This door shuts the mouth of a live-catch rat trap. Distances are from the hinge axis, which lies across the mouth, 92 mm above the ground.

- The door's back stops against a frame 2.2 mm ahead of the axis. Hinge curls of 1.95 mm radius surround the axis.
- The mouth is 80 mm wide at the top, 116 mm wide from 72 mm below the axis, and open down to the floor.
- The floor tray's front rim stands up to 15 mm ahead of the axis; its top is 83 mm below.
- No gap over 12 mm, and no edge that a nose can lift.
- A lever of 2.6 mm wire carries the door. Its two legs lie on the front face and pass through it 3.4 mm below the axis, 53.3 mm apart, and again 70 mm below, 59.1 mm apart.
- A 1.1 mm wire passes through on the midline, 61 mm below, and pulls backward with 10 to 17 N.
- Outdoor use; 3,000 a year.

The rat attacks the lower edge, so the door's foot decides its shape. The plate steps forward over the tray's front rim and then hangs down as a lip, 0.5 mm clear of the tray. The lip ends 4.5 mm above the ground and overlaps the rim by 4.5 mm.

Above the step, the face is 123 mm wide and tapers to 87 mm at the top, so it laps past the mouth on both sides. The top edge stands 4.5 mm above the hinge axis and covers the curls from the front.

Galvanised DX51D, 0.5 mm thick, keeps the door at 46 g, so that the spring can shut it fast. The step's two bends also stiffen the foot. Four 4.2 mm holes take the lever's 2.6 mm legs, with room to thread them at an angle, and one of 3.8 mm takes the spring's wire.

Laser and press brake make it in one blank and two bends. The four corners that fingers meet are rounded to 1 mm.

The model, in CadQuery:

```python
"""Door, shut. The origin is on the ground, straight below the hinge axis; y runs back into the trap and z up."""

from math import acos, cos, radians, sin
import cadquery as cq

T = 0.5                     # galvanised sheet, plain or pierced
BEND_R = 0.5                # inside radius of bends and hems; tighter would craze the zinc
BASE_FRONT = -15
ROOF_Z = 90
DOOR_W, DOOR_TOP_W = 123, 87
DOOR_TOP, SHOULDER_Z, STEP_Z, LIP_Z = 96.5, 33, 15.5, 4.5
DOOR_BACK = -2.2
DOOR_R = 1                  # the four sharp corners that fingers meet are rounded
LIP_GAP = 0.5               # the front rim backs up the mouth frame in a slam
LEG_HOLE_D, SPRING_HOLE_D = 4.2, 3.8
PIN_D = 2.5
PLAY = 0.2                          # a side, round the pin
LEVER_D = 2.6
WIRE_R = 2.6                        # centre-line radius of a tight bend
LEG_X, LEG_L, LEG_SPLAY = 26.5, 62.3, 2.5
SPRING_WIRE, SPRING_D = 0.9, 9.4
KEEPER_Z = 34.5
KEEPER_R = 2.2


def sind(angle):
    return sin(radians(angle))


def cosd(angle):
    return cos(radians(angle))


OUT_R = BEND_R + T
HINGE_Z = ROOF_Z + T + PLAY + PIN_D / 2
KNUCKLE_R = (PIN_D + LEVER_D) / 2 + PLAY
LEG_TOP = -KNUCKLE_R - WIRE_R
JOGGLE = acos(1 - (LEVER_D + T) / (2 * WIRE_R))     # takes a leg from the door's face to its back
COIL_R = (SPRING_D - SPRING_WIRE) / 2
FACE_Z = STEP_Z + BEND_R
DOOR_HALF = [(DOOR_W / 2, FACE_Z), (DOOR_W / 2, SHOULDER_Z), (DOOR_TOP_W / 2, DOOR_TOP)]
DOOR_FACE = DOOR_HALF + [(-x, z) for x, z in reversed(DOOR_HALF)]
LEG_HOLES = [(LEG_X - along * sind(LEG_SPLAY), HINGE_Z + along * cosd(LEG_SPLAY))
             for along in (LEG_TOP + 0.75 * LEVER_D, LEG_TOP - LEG_L - WIRE_R * sin(JOGGLE))]
DOOR_HOLES = {LEG_HOLE_D: [(side * x, z) for x, z in LEG_HOLES for side in (1, -1)],
              SPRING_HOLE_D: [(0, KEEPER_Z - COIL_R + KEEPER_R / 3)]}
DOOR_FRONT = DOOR_BACK - T
LIP_BACK = BASE_FRONT - LIP_GAP
LIP_FRONT = LIP_BACK - T
FOOT = [(DOOR_BACK, FACE_Z), (DOOR_BACK, STEP_Z - T), (LIP_BACK, STEP_Z - T), (LIP_BACK, LIP_Z),
        (LIP_FRONT, LIP_Z), (LIP_FRONT, STEP_Z), (DOOR_FRONT, STEP_Z), (DOOR_FRONT, FACE_Z)]
BENDS = {BEND_R: [(DOOR_FRONT, STEP_Z), (LIP_BACK, STEP_Z - T)],
         OUT_R: [(DOOR_BACK, STEP_Z - T), (LIP_FRONT, STEP_Z)]}


face = cq.Workplane("XZ", origin=(0, DOOR_BACK, 0)).polyline(DOOR_FACE).close()
for d, places in DOOR_HOLES.items():
    face = face.pushPoints(places).circle(d / 2)
door = face.extrude(T)

# step and lip
foot = cq.Workplane("YZ").polyline(FOOT).close().extrude(DOOR_W / 2, both=True)
door = door.union(foot)
for r, places in BENDS.items():
    for y, z in places:
        door = door.edges(cq.selectors.NearestToPointSelector((0, y, z))).fillet(r)

door = door.edges("|Y and (<Z or >Z)").fillet(DOOR_R)

result = door
```
